- A spray tank shows its level in a clear hose on its front. One of these parts joins each end of that hose to the tank.
- Tank: flat front wall of 2 mm stainless steel, with 6 mm holes 14 and 375 mm above its underside, one over the other.
- Hose: 11 mm bore, 15 mm outside, upright and parallel to the wall, without touching it. An 8 mm wide clip holds each end.
- The same part must serve at the top, pointing down, and at the bottom, pointing up.
- Pressure: under 0.05 bar. The liquid is crop spray, and the joint must never weep.
- Load: a knock or a pull by hand on the hose.
- Number: 60 a year.

The liquid has to turn a right angle between wall and hose in very little depth. A turned piece of 304 does it with two drillings that meet, and welds to the tank in its own material.

The body is 20 mm across and 20 mm long. A flat milled 9 mm from its axis lies on the wall, so the 15 mm hose runs 1.5 mm clear of it. The flat is 8.7 mm wide, and the 6 mm cross hole in it meets the tank's hole with 1.4 mm of land on either side. The weld runs round that flat and seals it.

The spigot is 11 mm across, the hose's bore, and 22 mm long with a tapered tip, so the clip has firm metal beneath it. Its 7 mm bore is blind and ends just past the cross hole. That leaves a 2 mm wall and no second opening to plug.

On a plain spigot, no wider than the hose's bore, the clip's friction alone would keep a pull from drawing the hose off and emptying the tank. So the spigot has a rounded ridge 12.5 mm across and 2 mm wide, starting 3 mm from the tip, with the clip behind it. The hose swells to about 16.1 mm there, and still clears the wall by 0.9 mm.

CAD program (FreeCAD, mm):

```python
"""Sight nipple."""

import FreeCAD as App
import Part
from FreeCAD import Vector

SIGHT_OFF = 9
SIGHT_BORE = (7, 36)


def turned(profile):
    """Revolves corners (diameter, z) or (diameter, z, radius) about the z axis."""
    points = [Vector(c[0] / 2, 0, c[1]) for c in profile]
    section = Part.Face(Part.makePolygon(points + points[:1]))
    solid = section.revolve(Vector(0, 0, 0), Vector(0, 0, 1), 360)
    for d, z, radius in (c for c in profile if len(c) > 2):
        edges = [e for e in solid.Edges
                 if isinstance(e.Curve, Part.Circle)
                 and abs(e.Curve.Radius - d / 2) < 1e-5
                 and abs(e.CenterOfMass.z - z) < 1e-5]
        solid = solid.makeFillet(radius, edges)
    return solid


def blind(d, depth, z=0, way=-1):
    """Corners of a drilled hole that starts at z, from the axis at its point to its mouth."""
    return [(0, z + way * (depth + 0.3 * d)), (d, z + way * depth), (d, z)]


SIGHT_OUTSIDE = [(19, -10), (20, -9.5), (20, 10), (11, 10),
                 (11, 27), (12.5, 27, 0.5), (12.5, 29, 0.5), (11, 29),  # the ridge that keeps the hose on; its clip sits behind it
                 (11, 30), (10, 32)]


def make_sight_nipple():
    """Its flat, on +x, is welded over a hole in the tank's front."""
    nipple = turned([(0, -10), *SIGHT_OUTSIDE, *blind(*SIGHT_BORE, 32)[::-1]])
    nipple = nipple.cut(Part.makeBox(20 - SIGHT_OFF, 20, 20, Vector(SIGHT_OFF, -10, -10)))
    nipple = nipple.cut(Part.makeCylinder(6 / 2, SIGHT_OFF, Vector(0, 0, 0), Vector(1, 0, 0)))
    return nipple.removeSplitter()


result = make_sight_nipple()
Part.show(result)
```
